Design the end shield that closes the back of a servo motor, supports the rear bearing and carries the encoder. From its joint face (z = 0, rearward positive; y up, x right seen from the rear) it meets a housing 130 mm across its four ridges, each 84 mm wide, and 131 mm across the barrel between them, with a spigot 123.98 mm across and 5 mm long that carries an O-ring, M5 tie screws at (57, 35), (-35, 57), (-57, -35) and (35, -57), and a 5 mm dowel at (-57, 35); a steel bearing bush from z -6 to 9, 52.08 mm across over its front 8 mm; a spring pushing 135 N on z = 9; a 16 mm shaft; an encoder bracket on z = 12.5 with two M3 screws on a 59 mm circle at 0° and 180°, free to flex 0.8 mm inside radius 25.5; and a cover with a 69 mm bore, held 0.8 mm off z = 10 by its gasket and washers, and four M4 screws on an 88 mm circle at 45°. The bearing load is 200 N radial, oil and splash stay outside, and 20,000 are made yearly.

Many bosses on a thin plate, at 20,000 a year, suit die-cast A380 with turned seats. The web is 3.8 mm thick. A hub with a 4 mm wall stands forward to z = -6, so half of the bearing's length lies ahead of the joint, and ribs tie it to the four cover bosses.

The hub is bored to 52 mm for the bush: 0.08 mm of press, of which 52 x 10.3e-6 x 80 = 0.04 mm is lost at 100 °C. Its floor at z = 9 takes the spring, with a 22 mm hole for the shaft.

At the back a land of 68.9 mm centres the cover with 0.1 mm play, and a recess 0.8 mm deep inside radius 25.5 lets the bracket flex. The M4 holes nearly pass through their bosses, so each boss has a cast cap that leaves 1.1 mm behind the drill's point and keeps the thread sealed. Cored holes lighten the ridges.

The model, in FreeCAD:

```python
"""Rear shield."""

import FreeCAD as App
import Part
from FreeCAD import Vector
from math import acos, atan2, cos, hypot, pi, radians, sin, sqrt, tan

FRAME = 130
DRAFT = 1.2
CORE_DRAFT = 2.5
DIE_R = 0.6
LEAD_IN = 0.5
SKIN = 0.6  # the shields' machining stock
PITCH = {2.5: 0.45, 3: 0.5, 4: 0.7, 5: 0.8, 6: 1}
CLEAR = {2.5: 2.9, 3: 3.4, 4: 4.5, 5: 5.5}
DRILL_POINT = 140
RIDGE_W, RIDGE_R, BARREL_R, ROOT_R = 84, 3, 65.5, 4
FRONT_L, HOUSING_L, REAR_L = 19, 92, 10
REAR_AT = FRONT_L + HOUSING_L
TIE_X = 57
TIE_Y = 35
TIE_SPOT = (10.5, 0.5)
TIES = [(TIE_X, TIE_Y), (-TIE_Y, TIE_X), (-TIE_X, -TIE_Y), (TIE_Y, -TIE_X)]
DOWEL = (-TIE_X, TIE_Y)
DOWEL_D = 5
DOWEL_IN = 6
SPIGOT_D = 124
SPIGOT_L = 5
RIDGE_CORE_D = 4
RIDGE_CORE_AT = (60, 28)
RIDGE_CORES = [(i * x, j * y) for u, v in ((TIE_X, TIE_Y), RIDGE_CORE_AT) for x, y in ((u, v), (v, u)) for i in (1, -1) for j in (1, -1)]
HUB_WALL, RIB_W, BOSS_WALL, POCKET_R = 4, 3, 2.5, 2
REAR_BEARING, REAR_BEARING_AT = (20, 47, 14, 28.6), 104  # 6204
WAVE_GAP = 2
BUSH_D = 52
REAR_HUB, REAR_FLOOR, REAR_HOLE = -6, 6.2, 22
LAND_D, LAND_H = 69, 2.5  # encoder seat and pilot of the cover
FLEX_ROOM = 0.8
FLEX_TO = 25.5
BOSS_CAP = (3.6, 2.2, 0.8)  # closes each boss of the cover's screws behind the drill's point: radius at its foot and tip, and height
WING_PCD = 59
WING_ANGLES = (0, 180)
WING_THREAD = (3, 6.5)
LUG_PCD = 88
LUG_ANGLES = (45, 135, 225, 315)
COVER_THREAD = (4, 8.3)
COVER_PLAY = 0.1


def polar(radius, angle):
    return radius * cos(radians(angle)), radius * sin(radians(angle))


def on_circle(pcd, angles):
    return [polar(pcd / 2, angle) for angle in angles]


def lean(height, angle):
    return height * tan(radians(angle))


def turn(arcs, angle):
    """Arcs (x, y, radius), turned about the origin."""
    c, s = polar(1, angle)
    return [(x * c - y * s, x * s + y * c, r) for x, y, r in arcs]


def outline(arcs, z, inset=0):
    """A wire, counterclockwise along arcs (x, y, radius) and their tangents.

    Hollow arcs have a negative radius. A radius of 0 is a sharp hollow corner, which needs an inset.
    """
    normals = []
    for (x1, y1, r1), (x2, y2, r2) in zip(arcs, arcs[1:] + arcs[:1]):
        reach = round((r1 - r2) / hypot(x2 - x1, y2 - y1), 9)
        normals.append(atan2(y2 - y1, x2 - x1) - acos(max(-1, min(1, reach))))
    spans = []
    for i, (x, y, r) in enumerate(arcs):
        start = normals[i - 1]
        sweep = (normals[i] - start) % (2 * pi)
        if r <= 0:
            sweep -= 2 * pi
        spans.append([Vector(x + (r - inset) * cos(a), y + (r - inset) * sin(a), z)
                      for a in (start, start + sweep / 2, start + sweep)])
    edges = []
    for span, following in zip(spans, spans[1:] + spans[:1]):
        edges.append(Part.Arc(*span).toShape())
        if span[2].distanceToPoint(following[0]) > 0.001:
            edges.append(Part.LineSegment(span[2], following[0]).toShape())
    return Part.Wire(edges)


def revolved(points):
    """A half section through points (radius, z), revolved about Z."""
    corners = [Vector(r, 0, z) for r, z in points]
    face = Part.Face(Part.makePolygon(corners + corners[:1]))
    return face.revolve(Vector(0, 0, 0), Vector(0, 0, 1), 360)


def turned(path):
    """All that lies inside a turned path."""
    return revolved([(0, path[0][1]), *path, (0, path[-1][1])])


def drilled_depth(thread):
    return thread[1] + 2 * PITCH[thread[0]]


def blind_hole(d, depth, thread):
    """A hole that runs down from its mouth at the origin and ends in the drill's point."""
    return revolved([(0, 0), (thread[0] / 2, 0), (thread[0] / 2, -thread[1]), (d / 2, -thread[1]),
                     (d / 2, -depth), (0, -depth - lean(d / 2, 90 - DRILL_POINT / 2))])


def tapped_hole(thread):
    return blind_hole(thread[0] - PITCH[thread[0]], drilled_depth(thread), thread)


def frame_outline():
    """Four ridges, with the barrel showing in the corners, which leave room for the mounting bolts."""
    far, side = FRAME / 2 - RIDGE_R, RIDGE_W / 2 - RIDGE_R
    # the roots of the ridges on X are sharp, those of the ridges on Y are round
    sharp_x = sqrt(BARREL_R ** 2 - (RIDGE_W / 2) ** 2)
    root_x = RIDGE_W / 2 + ROOT_R
    root_y = sqrt((BARREL_R + ROOT_R) ** 2 - root_x ** 2)
    quarter = [(far, side, RIDGE_R), (sharp_x, RIDGE_W / 2, 0), (0, 0, BARREL_R),
               (root_x, root_y, -ROOT_R), (side, far, RIDGE_R)]
    half = quarter + [(-x, y, r) for x, y, r in reversed(quarter)]
    return half + turn(half, 180)


def spider(hub_r):
    """A shield's hub, with its ribs and its rings of screw bosses, and all its corners round."""
    hub = (0, 0, hub_r)
    wing_at, wing_r = WING_PCD / 2, WING_THREAD[0] / 2 + BOSS_WALL
    x = ((hub_r + POCKET_R) ** 2 + wing_at ** 2 - (wing_r + POCKET_R) ** 2) / (2 * wing_at)
    y = sqrt((hub_r + POCKET_R) ** 2 - x ** 2)
    wing = [(x, -y, -POCKET_R), (wing_at, 0, wing_r), (x, y, -POCKET_R), hub]

    lug_at, lug_r = LUG_PCD / 2, COVER_THREAD[0] / 2 + BOSS_WALL
    y = RIB_W / 2 + POCKET_R
    inner = sqrt((hub_r + POCKET_R) ** 2 - y ** 2)
    outer = lug_at - sqrt((lug_r + POCKET_R) ** 2 - y ** 2)
    lug = [(inner, -y, -POCKET_R), (outer, -y, -POCKET_R), (lug_at, 0, lug_r),
           (outer, y, -POCKET_R), (inner, y, -POCKET_R), hub]

    arcs = []
    for angle in sorted(WING_ANGLES + LUG_ANGLES):
        arcs += turn(wing if angle in WING_ANGLES else lug, angle)
    return arcs


def core(x, y, mouth_r, end_r):
    """What a die's core leaves: a drafted room up to the floor, with a round at its end."""
    room = Part.makeCone(mouth_r, end_r, REAR_FLOOR + SKIN, Vector(x, y, -SKIN))
    return room.makeFillet(DIE_R, [e for e in room.Edges if e.CenterOfMass.z > REAR_FLOOR - 0.01])


# the shield's seat for the housing's spigot, with a lead-in for the O-ring
REAR_RECESS = [(SPIGOT_D / 2 + 0.4, 0), (SPIGOT_D / 2, 1), (SPIGOT_D / 2, SPIGOT_L + LEAD_IN)]
WAVE_SEAT = REAR_BEARING_AT + REAR_BEARING[2] + WAVE_GAP - REAR_AT
REAR_SEAT = [(BUSH_D / 2 + LEAD_IN, REAR_HUB), (BUSH_D / 2, REAR_HUB + LEAD_IN), (BUSH_D / 2, WAVE_SEAT),
             (REAR_HOLE / 2, WAVE_SEAT), (REAR_HOLE / 2, REAR_L + LAND_H)]
LAND_PATH = [((LAND_D - COVER_PLAY) / 2 - LEAD_IN, REAR_L + LAND_H), ((LAND_D - COVER_PLAY) / 2, REAR_L + LAND_H - LEAD_IN), ((LAND_D - COVER_PLAY) / 2, REAR_L)]
LUGS, WINGS = on_circle(LUG_PCD, LUG_ANGLES), on_circle(WING_PCD, WING_ANGLES)

room_r, hub_r = SPIGOT_D / 2 - SKIN, BUSH_D / 2 + HUB_WALL
spread = lean(REAR_FLOOR + SKIN, CORE_DRAFT + 1)

# the frame's draft starts at the cast face, SKIN below the joint face
frame = frame_outline()
shield = Part.makeLoft([outline(frame, 0, lean(SKIN, DRAFT)),
                        outline(frame, REAR_L, lean(REAR_L + SKIN, DRAFT))], True, True)

# the room, and in it the hub, with a rib to each boss of the cover's screws
shield = shield.cut(core(0, 0, room_r + 0.2, room_r - 0.2))
shield = shield.cut(turned(REAR_RECESS))
arms = spider(hub_r + 2 * spread)
ribs = Part.makeLoft([outline(arms, -SKIN, spread), outline(arms, REAR_FLOOR)], True, True)
hub = Part.makeCone(hub_r + 0.2 * SKIN / -REAR_HUB, hub_r + 0.2, -REAR_HUB - SKIN, Vector(0, 0, REAR_HUB))
caps = [Part.makeCone(*BOSS_CAP, Vector(x, y, -SKIN), Vector(0, 0, -1)) for x, y in LUGS]
shield = shield.multiFuse([ribs, hub, turned(LAND_PATH)] + caps).removeSplitter()
foot = [e for e in shield.Edges
        if all(abs(v.Z - REAR_FLOOR) < 0.01 and hypot(v.X, v.Y) < room_r - 5 for v in e.Vertexes)]
shield = shield.makeFillet(DIE_R, foot)

pin_r = RIDGE_CORE_D / 2
shield = shield.cut([core(x, y, pin_r, pin_r - lean(REAR_FLOOR + SKIN, CORE_DRAFT)) for x, y in RIDGE_CORES])

shield = shield.cut(turned(REAR_SEAT))
shield = shield.cut(Part.makeCylinder(FLEX_TO, FLEX_ROOM, Vector(0, 0, REAR_L + LAND_H - FLEX_ROOM)))

holes = []
for x, y in TIES:
    holes.append(Part.makeCylinder(CLEAR[5] / 2, REAR_L + SKIN, Vector(x, y, -SKIN)))
    holes.append(Part.makeCylinder(TIE_SPOT[0] / 2, TIE_SPOT[1], Vector(x, y, REAR_L - TIE_SPOT[1])))
for x, y in LUGS:
    holes.append(tapped_hole(COVER_THREAD).translated(Vector(x, y, REAR_L)))
for x, y in WINGS:
    holes.append(tapped_hole(WING_THREAD).translated(Vector(x, y, REAR_L + LAND_H)))
dowel_hole = blind_hole(DOWEL_D - 0.2, DOWEL_IN + 1, (DOWEL_D, DOWEL_IN))
holes.append(dowel_hole.rotated(Vector(0, 0, 0), Vector(0, 1, 0), 180).translated(Vector(*DOWEL, 0)))

result = shield.cut(holes)
Part.show(result)
```
